- Winds one tendon of a robot finger: 0.7 mm braid, 110 N at work, 345 N if the servo stalls. It takes in 26 mm and must keep a turn on.
- The servo gives 0.49 N m rated and 310 degrees a second. The tendon needs at least 80 N and 28 mm/s.
- Heights are from the servo's screw face. The tendon leaves at 5.0 mm.
- Turns freely on an 8 mm journal, between a ball bearing's inner ring (8.9 mm outside) at 3.0 and a 10.4 mm cap from 7.4 to 10.6.
- A 2 mm radial pin in the cap, at height 9 and out to radius 7, drives it. When the tendon slackens it must run ahead of the pin by at least 270 degrees.
- A spring above the cap, 9.1 mm outside, pushes it ahead with a radial leg at height 15.2.
- A 10 mm idler has its axis 12.3 mm away.
- Some wind clockwise, some anticlockwise. 300 a year.

Torque and speed bracket the radius: 80 N allows 6.1 mm at most, and 28 mm/s asks for 5.2 mm. I put the wire's centre at 5.5 mm, which gives 89 N and 29.8 mm/s.

The drum is 2.2 mm wide and holds three turns side by side. Its flanges are 14 mm across and clear the idler by 0.3 mm. A 9 mm collar touches only the bearing's inner ring.

One lug stands up from the top flange, outside the cap. Its faces are set 1 mm off the radial line, so the pin lies flat against them, and the bare spool can run 300 degrees ahead. With the tendon in, the knot ends the run sooner, as the pin passes only 0.7 mm above the flange: a knot 2 mm across leaves 360 - 30 - 38 - asin(2 / 5.9) = 272 degrees. That meets the 270, but the knot must be no more than 2.4 mm across. At 110 N the pin pushes with 0.605 / 0.00625 = 97 N. The lug rises to 15.7 mm to meet the spring's leg.

Two 1 mm holes, one on each side of the lug, let the same piece be knotted for either direction. It is turned from 6061, milled down to the lug and drilled.

The model, in FreeCAD:

```python
"""Spool."""

import FreeCAD as App
import Part
from FreeCAD import Vector

WIRE_D = 0.7
WIRE_HOLE = 1
SPOOL_R, SPOOL_FLANGE, SPOOL_COLLAR, SPOOL_Z, SPOOL_KNOT = 5.5, 7, 4.5, (3.05, 3.3, 3.9, 6.1, 7.3, 15.7), (5.9, 38)  # the knot's radius and angle
SPOOL_BEARING = (8, 12, 2.5)
DOG_PIN = (2, 5)
DOG_ANGLE = 30
LUG_R = 5.5
SIDES = (1, -1)
Z_AXIS = Vector(0, 0, 1)


def turn(point, angle):
    """A point turned about the Z axis."""
    return App.Rotation(Z_AXIS, angle).multVec(point)


def outline(points):
    """The face of a closed polygon."""
    return Part.Face(Part.makePolygon(points + points[:1]))


SPOOL_DRUM = SPOOL_R - WIRE_D / 2
SPOOL_BORE = SPOOL_BEARING[0] + 0.05
KNOT_HOLES = [turn(Vector(SPOOL_KNOT[0], 0, 0), s * SPOOL_KNOT[1]) for s in SIDES]


def lug_face(side, along):
    """A point on a face of the spool's lug, which lies flat against the hub's pin."""
    return turn(Vector(along, -side * DOG_PIN[0] / 2, 0), side * DOG_ANGLE)


def make_spool():
    """A drum between two flanges, with a lug; the wire lies on it for two turns, and is knotted behind the hole on the lug's idle side."""
    foot, collar, drum, rim, face, top = SPOOL_Z
    bore = SPOOL_BORE / 2

    # the upper flange runs up to the lug's top; the profile is on the -x side, so the seams stay clear of the lug
    profile = [(bore, foot), (SPOOL_COLLAR, foot), (SPOOL_COLLAR, collar), (SPOOL_FLANGE, collar), (SPOOL_FLANGE, drum), (SPOOL_DRUM, drum),
               (SPOOL_DRUM, rim), (SPOOL_FLANGE, rim), (SPOOL_FLANGE, top), (bore, top)]
    spool = outline([Vector(-r, 0, z) for r, z in profile]).revolve(Vector(0, 0, 0), Z_AXIS, 360)

    # clear everything above the flange's face but the lug
    wedge = [lug_face(s, along) for s, along in ((-1, 3), (-1, 10), (1, 10), (1, 3))]
    lug = outline(wedge).extrude(Vector(0, 0, top + 2))
    inside = Part.makeCylinder(LUG_R, top + 2).rotated(Vector(0, 0, 0), Z_AXIS, 180)
    lug = lug.cut(inside)
    waste = Part.makeCylinder(SPOOL_FLANGE + 1, top + 1 - face, Vector(0, 0, face)).cut(lug)
    spool = spool.cut(waste)

    for p in KNOT_HOLES:
        spool = spool.cut(Part.makeCylinder(WIRE_HOLE / 2, face - rim, Vector(p.x, p.y, rim)))
    return spool


result = make_spool()
Part.show(result)
```
